- 1,000 a year, two for each robot arm: one closes each side of the upper arm, over a belt drive or over cables.
- Datum: the shoulder axis and the arm's middle plane.
- The arm's outline has a 71 mm radius at the shoulder and 48.5 mm at the elbow, 270 mm above. Between them it curves in, with a 300 mm radius, to 52.5 mm each side of the centre line at height 110, and runs straight from there to the elbow. It is the same on both sides.
- A locating rim stands 3.4 mm inside this outline, from 71 to 82 mm off the middle plane.
- The rim has M3 threads in both edges at heights 0, 135 and 270, 77 mm off the middle plane.
- Screw heads reach 103.6 mm off the middle plane, within 28.5 mm of the shoulder axis.
- Hand knocks, indoors. Dealers take it off for service.

The outline is symmetrical, so one cover turned round fits the other side, and one mould serves both.

The skirt has to slip over the rim. A 3 mm wall lies flush with the arm and leaves 0.4 mm inside it at the skirt's edge, but the draft narrows this to 0.15 mm at the rim's top. Lengthwise that alone would be too tight: the two ends together would leave 0.3 mm, and an ABS moulding 390 mm long varies by about 0.4 mm (0.1%). So the skirt's inside is opened by 0.3 mm round both ends, from its edge to 83 mm off the middle plane. That leaves 0.45 mm at each end and a 2.7 mm wall there. The opening starts 10 mm beyond the end screws, so that the wall under their heads stays 3 mm thick. The skirt ends 0.2 mm short of the step, so the screws, not the edge, take the load.

Height comes from the screw heads. The crown rises to 110 mm off the middle plane, so its inside is at 107 mm in the middle and about 105.5 mm over the outermost heads, nearly 2 mm clear. A 45° bevel and a 260 mm crown radius stiffen the large face without ribs.

It is moulded in ABS with drafted sides. The six countersunk holes lie across the mould's opening direction. They are drilled in a jig afterwards, which saves six slides.

The part in build123d (millimetres):

```python
"""Arm cover."""

import math
from functools import cache
from typing import NamedTuple
from build123d import *

UPPER_ARM = 270
DRAFT = 1.2
STOCK = 2
LEAD_IN = 0.5
PITCH = {3: 0.5, 4: 0.7, 5: 0.8, 6: 1.0, 8: 1.25, 12: 1.0}
CLEARANCE = {3: 3.4, 4: 4.5, 5: 5.5, 6: 6.6, 8: 9, 10: 11}
SUNK_HEAD = 6.72  # ISO 10642 M3
FOOT = 180
SHOULDER_R, ELBOW_R, WAIST_R, WAIST_HALF, WAIST_Z = 71, 48.5, 300, 52.4, 118
CHEEK_STEP = 71
CHEEK_RIM = 82
ARM_COVER_TOP, ARM_COVER_KNEE, ARM_COVER_BEVEL, ARM_COVER_CROWN, ARM_COVER_WALL = 110, 88, 22, 260, 3
COVER_GAP = 0.2
END_ROOM, END_ROOM_FROM = 0.3, 10  # how much wider the skirt is inside at both ends, and how far beyond the end screws that starts
X, Y, Z = Vector(1, 0, 0), Vector(0, 1, 0), Vector(0, 0, 1)
TAPER = math.tan(math.radians(DRAFT))


def facing(at, way):
    """The plane through a point that looks along a way; its y points up where it can."""
    way = Vector(way).normalized()
    return Plane(Vector(at), x_dir=X if abs(way.Z) > 0.999 else Z.cross(way), z_dir=way)


def spans(circles):
    """An outline is a list of circles (x, y, r), anticlockwise, joined by tangents; r < 0 is hollow. Gives each circle's arc: the headings in and out."""
    headings = []
    for (x0, y0, r0), (x1, y1, r1) in zip(circles, [*circles[1:], circles[0]]):
        headings.append(math.atan2(y1 - y0, x1 - x0) - math.asin((r1 - r0) / math.hypot(x1 - x0, y1 - y0)))
    turns = [(b - a + math.pi / 2) % math.tau - math.pi / 2 if c[2] >= 0 else -((a - b) % math.tau) for a, b, c in zip([headings[-1], *headings], headings, circles)]
    return [(out - turn, out) for out, turn in zip(headings, turns)]


def on_circle(circle, heading):
    x, y, r = circle
    return x + r * math.sin(heading), y - r * math.cos(heading)


def inset(circles, by, least=1.0):
    """The outline moved inward; a corner keeps the least radius."""
    if len(circles) == 1:
        return [(x, y, r - by) for x, y, r in circles]
    out = []
    for (x, y, r), (a, b) in zip(circles, spans(circles)):
        lack = max(least - (r - by), 0) if r >= 0 else 0
        shift = lack / math.cos((b - a) / 2) if lack else 0
        out.append((x - shift * math.sin((a + b) / 2), y + shift * math.cos((a + b) / 2), r - by + lack))
    return out


def outline(circles, plane=Plane.XY):
    """The face that an outline encloses."""
    if len(circles) == 1:
        return Face(Wire.make_circle(circles[0][2], plane.shift_origin(plane.from_local_coords(circles[0][:2]))))
    arcs = [[plane.from_local_coords(on_circle(c, h)) for h in (a, (a + b) / 2, b)] for c, (a, b) in zip(circles, spans(circles))]
    rim = []
    for arc, after in zip(arcs, [*arcs[1:], arcs[0]]):
        if (arc[0] - arc[2]).length > 1e-6:
            rim.append(Edge.make_three_point_arc(*arc))
        rim.append(Edge.make_line(arc[2], after[0]))
    return Face(Wire(rim))


def stepped(circles, levels, plane=Plane.XZ, least=1.0):
    """A solid through an outline's insets: levels of (height over the plane, inset)."""
    return Solid.make_loft([outline(inset(circles, by, least), plane.offset(h)).outer_wire() for h, by in levels], ruled=True)


def revolved(points, plane=Plane.XY):
    """A solid of revolution about the plane's normal, from points (r, height), or (r, height, radius) where it is rounded."""
    spots = [plane.from_local_coords((r, 0, h)) for r, h, *_ in points]
    section_face = Face(Wire.make_polygon(spots))
    for spot, (_, _, *radius) in zip(spots, points):
        if any(radius):
            section_face = section_face.fillet_2d(*radius, section_face.vertices().sort_by_distance(spot)[:1])
    return Solid.revolve(section_face, 360, Axis(plane.origin, plane.z_dir))


def peg(at, way, d, height, taper=0.0, edge=0.0):
    """A round boss or print that stands on a point; the edge there may be rounded."""
    return revolved([(0, 0), (d / 2, 0, edge), (d / 2 - taper * height, height), (0, height)], facing(at, way))


class Holes(NamedTuple):
    """Equal holes: their mouths, the way out of the face, and whether they are drilled, tapped or reamed."""
    spots: list
    way: Vector
    d: float
    depth: float
    kind: str = "drill"
    blind: bool = False
    counterbore: tuple = (0, 0)
    countersink: float = 0

    @property
    def drill_d(self):
        return {"drill": self.d, "tap": round(self.d - PITCH.get(self.d, 0), 1), "ream": round(self.d - 0.2, 1)}[self.kind]

    @property
    def full_depth(self):
        """How deep the tap or reamer goes."""
        return self.depth + (0 if self.blind else 2.2 * PITCH[self.d] if self.kind == "tap" else 0.6)

    @property
    def drill_depth(self):
        """How deep the drill's full diameter goes."""
        return self.full_depth + ({"drill": 0, "tap": 3 * PITCH.get(self.d, 0), "ream": 1}[self.kind] if self.blind else 0)


class Seat(NamedTuple):
    """A bored seat with a lead-in."""
    at: Vector
    way: Vector
    d: float
    depth: float
    blind: bool = False


class Pad(NamedTuple):
    """A milled face: all that stands on it within its outline is cut away."""
    plane: Plane
    circles: list
    rise: float = 2 * STOCK


def clear(spots, way, screw, depth, **more):
    return Holes(spots, way, CLEARANCE[screw], depth, **more)


def removed(feature):
    """The solids that a pad, a seat or a pattern of holes takes away."""
    if isinstance(feature, Pad):
        return [Solid.extrude(outline(feature.circles, feature.plane), feature.plane.z_dir * feature.rise)]
    r = feature.d / 2
    if isinstance(feature, Seat):
        depth = feature.depth + (0 if feature.blind else 0.5)
        return [revolved([(0, 0), (r + LEAD_IN, 0), (r, -LEAD_IN), (r, -depth), (0, -depth)], facing(feature.at, feature.way))]
    core, (bore_d, bore_depth), sink = feature.drill_d / 2, feature.counterbore, feature.countersink / 2
    mouth = [(0, 0), (bore_d / 2, 0), (bore_d / 2, -bore_depth), (r, -bore_depth)] if bore_d else [(0, 1), (sink + 1, 1), (r, r - sink)] if sink else [(0, 0), (r, 0)]
    end = [(core, -feature.full_depth), (core, -feature.drill_depth)] if feature.drill_depth > feature.full_depth else []
    tip = (0, -feature.drill_depth - core / math.tan(math.radians(59)))
    return [revolved([*mouth, (r, -feature.full_depth), *end, tip], facing(spot, feature.way)) for spot in feature.spots]


def cut(*features):
    """Cuts pads, then seats and holes, into the part that is being built."""
    for kinds in (Pad, (Seat, Holes)):
        if solids := [solid for feature in features if isinstance(feature, kinds) for solid in removed(feature)]:
            add(solids, mode=Mode.SUBTRACT)


def blend(builder, radius, test):
    """Rounds the edges of the part whose middle passes the test."""
    fillet([e for e in builder.edges() if test(e @ 0.5)], radius)


def near(a, b, within=0.02):
    return abs(a - b) < within


ARM_OUTLINE = [(0, 0, SHOULDER_R), (WAIST_HALF + WAIST_R, WAIST_Z, -WAIST_R), (0, UPPER_ARM, ELBOW_R), (-WAIST_HALF - WAIST_R, WAIST_Z, -WAIST_R)]


def edge_screws(circles, plane, lines, along_x):
    """Mouth and outward way of the cover screws, where lines across the link meet its outline."""
    rim, found = outline(circles, plane).outer_wire(), []
    for line in lines:
        for side in (1, -1):
            start, way = (plane.origin + Z * line, X * side) if along_x else (plane.origin + X * line, Z * side)
            probe = Edge.make_line(start, start + way * FOOT)
            edge = min(rim.edges(), key=probe.distance_to)
            spot = edge.closest_points(probe)[0]
            normal = edge.tangent_at(spot).cross(Y)
            found.append((spot, normal if normal.dot(way) > 0 else -normal))
    return found


def arm_cover_screws(side):
    return edge_screws(ARM_OUTLINE, facing(Y * side * (CHEEK_RIM - 5), Y * side), (0, UPPER_ARM / 2, UPPER_ARM), True)


def crowned(circles, rim, knee, top, bevel, crown, along, wall=0.0):
    """The outside of a side cover, or with a wall the room in it: a skirt, a bevel and a crowned face."""
    lean, slant = (knee - rim) * TAPER, wall * (math.sqrt(2) - 1)
    middle = outline(circles, Plane.XZ).center()
    with BuildPart() as dome:
        add(stepped(circles, [(rim - bool(wall), wall), (knee - slant, wall + lean), (top + 2 - slant, wall + bevel + 2)], least=8 - wall))
        add(peg(middle + Y * (crown - top) - along * FOOT * 2, along, 2 * (crown - wall), 4 * FOOT), mode=Mode.INTERSECT)
        blend(dome, 12 - wall, lambda p: near(-p.Y, knee - slant))
        fillet(dome.faces().sort_by(Axis.Y)[0].edges(), 7 - wall)
    return dome.part


def sunk_holes(screws, wall):
    return [clear([spot - way * 0.15], way, 3, wall, countersink=SUNK_HEAD) for spot, way in screws]


arm_cover_holes = sunk_holes(arm_cover_screws(-1), ARM_COVER_WALL)


@cache
def arm_cover_body(wall=0.0):
    return crowned(ARM_OUTLINE, CHEEK_STEP + COVER_GAP, ARM_COVER_KNEE, ARM_COVER_TOP, ARM_COVER_BEVEL, ARM_COVER_CROWN, Z, wall)


@cache
def skirt_end_room():
    """Opens the skirt's inside round both ends, to just past the rim's top, because the moulding's length varies."""
    low, high, inside = CHEEK_STEP + COVER_GAP - 1, CHEEK_RIM + 1, ARM_COVER_WALL - END_ROOM
    with BuildPart() as room:
        add(stepped(ARM_OUTLINE, [(low, inside), (high, inside + (high - low) * TAPER)]))
        with Locations(Z * (UPPER_ARM / 2)):
            Box(2 * FOOT, 2 * FOOT, UPPER_ARM + 2 * END_ROOM_FROM, mode=Mode.SUBTRACT)
    return room.solids()


@cache
def make_arm_cover():
    with BuildPart() as cover:
        add(arm_cover_body())
        add(arm_cover_body(ARM_COVER_WALL), mode=Mode.SUBTRACT)
        add(skirt_end_room(), mode=Mode.SUBTRACT)
        cut(*arm_cover_holes)
    return cover.part


result = make_arm_cover()
```
